Each steered wheel of a rover turns on a knuckle, and this part lets the steering rods move it. Datum: the kingpin axis, x outward along the axle, y toward the truck's middle.

- Knuckle: a flat face 21.7 mm below the hub's axis, with M3 threads at (12.5, ±4.5).
- Servo rod: pin at (-14, -25). Tie rod to the other wheel: pin at (-21, 28). Both pins are shoulder screws with M3 threads 4 mm long.
- Force at the servo rod's pin: 118 N along x with the wheels straight, and up to 136 N at full lock. At the tie rod's pin: up to 254 N, if the outer wheel jams at full lock.
- The wheel's rim turns round the hub's axis, bored 64.5 mm, from x = -1 outward. Its mouth has a 1 mm chamfer. It must not touch.
- Left and right wheels should share one part. Eight a year.

All four holes lie in one plane, so a flat plate does the job: 6061, laser-cut, tapped and anodised.

Two legs spread from the knuckle's screws, one to each rod. Each is 8 mm wide at its pin and broadens toward the knuckle, with R5 where the legs meet. The tie rod's leg bears the most: of the 254 N at its pin, 225 N act across the leg, 44 mm from the middle of the knuckle's screws. There it is 16 mm wide, so 225 N × 44 mm gives 68 MPa, and 6061-T6 yields at about 276 MPa.

Thickness is a compromise. At 3.42 mm the pins' M3 threads get nearly seven turns. A thicker plate would come nearer to the rim: the corner of the servo leg already passes its bore by about 0.4 mm.

The knuckle's screws go through plain 3.2 mm holes without countersinks, so the plate can be turned over for the opposite wheel. Where there is no servo rod, that pin's hole stays empty.

The model, in FreeCAD:

```python
"""Steering arm. One leg for the tie rod, and one for the rod from the servo."""

import math
import FreeCAD as App
import Part
from FreeCAD import Vector

KNUCKLE_BACK = 8.5
KNUCKLE_POST = 8
ARM_SCREW_Y, STEER_PIN, TIE_PIN = 4.5, (-14, -25), (-21, 28)  # the tie rod's arms aim at the truck's middle: the inner wheel turns 25 degrees and the outer 17
PLATE, ROD_W = 3.42, 8
SIDES = (1, -1)


def polar(r, angle, centre=(0, 0)):
    return Vector(centre[0] + r * math.cos(math.radians(angle)), centre[1] + r * math.sin(math.radians(angle)), 0)


def round_hull(*circles):
    """Outline stretched round circles (centre, radius), given anticlockwise."""
    ways = [math.degrees(math.atan2(b[1] - a[1], b[0] - a[0]) - math.acos((r - s) / math.dist(a, b))) for (a, r), (b, s) in zip(circles, circles[1:] + circles[:1])]
    edges = []
    for k, (centre, r) in enumerate(circles):
        start, end, (ahead, s) = ways[k - 1], ways[k], circles[(k + 1) % len(circles)]
        edges.append(Part.Arc(*[polar(r, a, centre) for a in (start, start + (end - start) % 360 / 2, end)]).toShape())
        edges.append(Part.LineSegment(polar(r, end, centre), polar(s, end, ahead)).toShape())
    return Part.Face(Part.Wire(edges))


def drill(shape, d, depth, *places):
    """Holes that run down the z of each place."""
    return shape.cut([Part.makeCylinder(d / 2, depth, Vector(*place), Vector(0, 0, -1)) for place in places])


x = KNUCKLE_BACK + KNUCKLE_POST / 2
legs = []
for pin in (STEER_PIN, TIE_PIN):
    outline = round_hull(((x, -ARM_SCREW_Y), 4.5), ((x, ARM_SCREW_Y), 4.5), (pin, ROD_W / 2))
    outline.translate(Vector(0, 0, -PLATE / 2))
    legs.append(outline.extrude(Vector(0, 0, PLATE)))
arm = legs[0].fuse(legs[1]).removeSplitter()

# The inside corner between the legs, which a cutter leaves round
hollow_corners = [e for e in arm.Edges if e.BoundBox.ZLength > PLATE / 2 and abs(e.CenterOfMass.x) < 5]
arm = arm.makeFillet(5, hollow_corners)

arm = drill(arm, 3.2, PLATE, *[(x, s * ARM_SCREW_Y, PLATE / 2) for s in SIDES])
arm = drill(arm, 3, PLATE, *[(*pin, PLATE / 2) for pin in (STEER_PIN, TIE_PIN)])

result = arm
Part.show(result)
```
